Lower bearing for the output shaft of an air-driven valve actuator. The shaft turns a quarter turn each way, in about half a second, and is never greased again after assembly. Heights are from the cylinder's axis, upward positive, in mm.

- Shaft journal: diameter 29.75, from -39.8 to -26. Below it a collar of 35.5 begins.
- Housing: diameter 36 up to a ledge at -38, then 33 above the ledge.
- The bearing must be held between ledge and collar, and keep metal off metal if the shaft is pushed up.
- The two pistons turn the shaft as a couple, so only misalignment of the valve stem loads it sideways.
- It slides onto the shaft from the top, then enters the housing with it.
- Filtered air at up to 8.4 bar surrounds it, at -20 to +80 °C.
- Quantity: 8,000 a year.

A light side load, slow turning and no regreasing point to acetal, and 8,000 a year pay for a small mould.

The bore is 30 mm, which leaves 0.25 mm of play on the journal for the scatter of a moulded part. The outside is 32.9 mm, 0.1 mm under its seat, so the wall is 1.45 mm. The sleeve reaches 6 mm above the ledge.

A flange, 35.6 mm across and 1.5 mm thick, lies under the ledge. The collar sits 0.3 mm below it, so the shaft turns freely but meets plastic if it is pushed up. The mould parts at the flange.

One side of the flange is cut to a flat 17.1 mm from the axis. The gate sits there, and its stub has 0.9 mm of room before the housing's wall. Without the flat it would have 0.2 mm and could jam the bearing in its seat. The bore has a bevel at its foot, the sleeve one at its top.

CAD program (CadQuery, mm):

```python
"""Shaft support. Lower bearing, with a thrust flange."""

import cadquery as cq

EDGE = 0.5
COLLAR_SEAT_TOP = -38
SUPPORT_SEAT = 33
JOURNAL = 30
SUPPORT_FLANGE, SUPPORT_FLANGE_THICK, SUPPORT_LENGTH, SEAT_PLAY = 35.6, 1.5, 6, 0.1
GATE_FLAT = 17.1  # from the axis to a flat on the support's flange, which keeps the gate's stub off the body


def half_section(points, plane="XZ"):
    """The closed outline of a turned shape."""
    return cq.Workplane(plane).polyline(points).close()


foot, top, bore, seat = COLLAR_SEAT_TOP - SUPPORT_FLANGE_THICK, COLLAR_SEAT_TOP + SUPPORT_LENGTH, JOURNAL / 2, (SUPPORT_SEAT - SEAT_PLAY) / 2
outline = [
    (bore, foot + EDGE), (bore + EDGE, foot), (SUPPORT_FLANGE / 2, foot), (SUPPORT_FLANGE / 2, COLLAR_SEAT_TOP), (seat, COLLAR_SEAT_TOP),
    (seat, top - EDGE), (seat - EDGE, top), (bore, top),
]
support = half_section(outline).revolve(360, (0, 0, 0), (0, 1, 0))
support = support.cut(
    cq.Workplane("XY", origin=(GATE_FLAT, 0, foot))
    .box(SUPPORT_FLANGE, SUPPORT_FLANGE, SUPPORT_FLANGE_THICK, centered=(False, True, False))
)

result = support
```
